- Turns an encoder's glass disc and its turn-counting magnet with a motor shaft, at up to 3000 rpm. Torque is about 10 mN m.
- Datum: the driven end, z = 0, rear positive.
- Driven by a coupling whose two jaws, 10 mm long, grip flats 5 mm apart. They reach from the front to z = 2.9, and 1.1 mm further if the coupling floats back.
- Two ball bearings, 6 mm bore, from z = 6.9 to 16.9, bonded on.
- Disc hub, 5 mm bore, pressed on from z = 16.9 to 22.6; it clamps the inner rings.
- Ring magnet, 5 mm bore, bonded on from z = 22.6 to 25.6. It is magnetised across and read by sensors behind it.
- The bearing housing's front opening is 11 mm, from z = 5.9 to 6.9.
- Dry; 20,000 a year.

A magnetic shaft would short-circuit the ring magnet's field through its bore, so this is austenitic stainless steel. Grade 303 turns well. All diameters fall from the front end to the rear, and one chucking gives seats that run true to each other.

The front is a head of 11.6 mm, milled to a tang 5 mm wide. Its flats are √(11.6² - 5²) = 10.5 mm long, a little more than the jaws. They are 4.4 mm high, so even a coupling pushed back by 1.1 mm doesn't touch the collar behind them.

An 8 mm shoulder carries the bearing's inner ring and passes the housing's opening. The journal is 5.98 mm, which leaves 0.02 mm for adhesive. The hub's seat is 5.03 mm for a press fit, with a cone to start it, and begins 0.2 mm inside the bearing so that the hub can close on the ring. The pin for the magnet is 4.94 mm, loose enough to bond without stressing it.

The part in CadQuery (millimetres):

```python
"""Encoder shaft."""

import cadquery as cq

ENCODER_X = 151
EDGE = 0.4  # lead-in chamfers
ENCODER_BEARING = (6, 13, 5)  # 686
SHAFT_END_X = 139.5
FIT_PLAY = 0.02
TANG_D, TANG_W, TANG_H = 11.6, 5, 4.4  # the tang on the front end: diameter, width over the flats, height
COUPLING_T = 2
COUPLING_FLOAT = 1.1
ENCODER_HEAD_X = SHAFT_END_X + COUPLING_T + COUPLING_FLOAT
ENCODER_HEAD_L, ENCODER_SHOULDER_D, ENCODER_STUB_D, STUB_PRESS, STUB_LEAD = 5.4, 8, 5, 0.03, 0.6
BASE_FLOOR = 8.5
ENCODER_JOURNAL = ENCODER_BEARING[0] - FIT_PLAY
FLOOR_X = ENCODER_X + BASE_FLOOR
ENCODER_BEARING_X = FLOOR_X - 2 * ENCODER_BEARING[2]
DISC_HUB_L = 5.7
TURN_MAGNET = (10, 5, 3)  # outside, bore, height


def half_section(points):
    """A closed outline of (radius, z) points, to be revolved about z."""
    return cq.Workplane("XZ").polyline(points).close()


ENCODER_SEAT_Z, ENCODER_STUB_Z = ENCODER_BEARING_X - ENCODER_HEAD_X, FLOOR_X - ENCODER_HEAD_X - 0.2
ENCODER_PIN_Z, ENCODER_PIN_D = FLOOR_X - ENCODER_HEAD_X + DISC_HUB_L, TURN_MAGNET[1] - 2 * STUB_PRESS
ENCODER_SHAFT_L = ENCODER_PIN_Z + TURN_MAGNET[2]
ENCODER_SHAFT = [
    (TANG_D, 0), (TANG_D, ENCODER_HEAD_L), (ENCODER_SHOULDER_D, ENCODER_HEAD_L), (ENCODER_SHOULDER_D, ENCODER_SEAT_Z),
    (ENCODER_JOURNAL, ENCODER_SEAT_Z), (ENCODER_JOURNAL, ENCODER_STUB_Z - STUB_LEAD),
    (ENCODER_STUB_D + STUB_PRESS, ENCODER_STUB_Z), (ENCODER_STUB_D + STUB_PRESS, ENCODER_PIN_Z - STUB_LEAD),
    (ENCODER_PIN_D, ENCODER_PIN_Z), (ENCODER_PIN_D, ENCODER_SHAFT_L - EDGE), (ENCODER_PIN_D - 2 * EDGE, ENCODER_SHAFT_L),
]

shaft = half_section([(0, 0), *[(d / 2, z) for d, z in ENCODER_SHAFT], (0, ENCODER_SHAFT_L)]).revolve(
    360, (0, 0, 0), (0, 1, 0)
)
flats = cq.Workplane("XY").rarray(TANG_W + TANG_D, 1, 2, 1).rect(TANG_D, 2 * TANG_D).extrude(TANG_H)

result = shaft.cut(flats)
```
